When a palletizing robot's turret runs past its limit, this part must strike a fixed stop pin and bend it, which takes 55 kN sideways. It sits on a flat pad of the turret's grey-iron housing, 133 mm wide, whose face lies 228 mm from the turning axis with 38 mm of iron behind it; the pin stands parallel to the axis at 304 mm radius and wears a 68 mm sleeve that reaches 30 mm above and below the pad's working height. The turret must swing freely 165° each way from the point opposite the pin and be caught within 3° more, the part must come off from outside with hand tools, and the yearly need is 150.

The swing fixes the nose's width. Contact comes when the half width plus the sleeve's 34 mm equals 304 x sin(12.15°) = 64, so a 60 mm nose strikes 2.85° past the limit. It reaches 96 mm out, 20 beyond the pin's centre, and is 50 thick, inside the sleeve's height.

I cut it by plasma from S355 plate; its back is then faced, drilled and reamed in one set-up. At the nose's root 55 kN x 46 mm on a 50 x 60 section gives 84 MPa, so the pin bends and the dog doesn't.

The foot is 132 wide and 30 thick. Two 16 mm dowels take the blow at 137 MPa of shear while it lands at mid-height. The pin is held at its foot, so as it leans away it bears on the dog's lower edge, 25 mm below the dowels. That twist, 55 kN x 25 mm over their 40 mm spacing, adds 34 kN across the 27.5 kN on each, and the resulting 44 kN gives 219 MPa. Even soft dowel steel shears only above about 240 MPa, and the screws' friction takes a share. Two M16 screws, 48 either side of the middle, hold against tipping with about 37 kN on the loaded one. Their heads are sunk 16 mm and face outward, where a key reaches them.

The model, in CadQuery:

```python
"""Waist dog. Two dowels take the blow, and two screws that are reached from outside hold it on its pad.
Its back lies on x = 0, 228 from the turning axis; x points outward and z runs along that axis."""

import cadquery as cq

CLEAR = {3: 3.4, 4: 4.5, 5: 5.5, 6: 6.6, 8: 9, 10: 11, 12: 13.5, 16: 17.5}
WAIST_DOG_T = 50
WAIST_DOG_FOOT = (30, 132)
WAIST_DOG_NOSE = (96, 60)
WAIST_DOG_SCREWS = (-48, 48)
WAIST_DOG_SINK = (26, 16)
WAIST_DOG_DOWELS, WAIST_DOG_DOWEL, WAIST_DOG_DOWEL_DEEP = (-20, 20), (16, 40), 22

foot = WAIST_DOG_FOOT[0]
lead = 0.5

dog = (
    cq.Workplane("XY")
    .box(*WAIST_DOG_FOOT, WAIST_DOG_T, centered=(False, True, True))
    .union(cq.Workplane("XY").box(*WAIST_DOG_NOSE, WAIST_DOG_T, centered=(False, True, True)))
    .edges("|Z")
    .edges("not <X")
    .fillet(4)
)
dog = (
    dog.copyWorkplane(cq.Workplane("YZ", origin=(foot, 0, 0)))
    .pushPoints([(y, 0) for y in WAIST_DOG_SCREWS])
    .cboreHole(CLEAR[16], *WAIST_DOG_SINK, depth=foot)
)
dog = (
    dog.copyWorkplane(cq.Workplane("ZY"))
    .pushPoints([(0, y) for y in WAIST_DOG_DOWELS])
    .cskHole(WAIST_DOG_DOWEL[0], WAIST_DOG_DOWEL[0] + 2 * lead, 90, depth=WAIST_DOG_DOWEL_DEEP)
)

result = dog
```
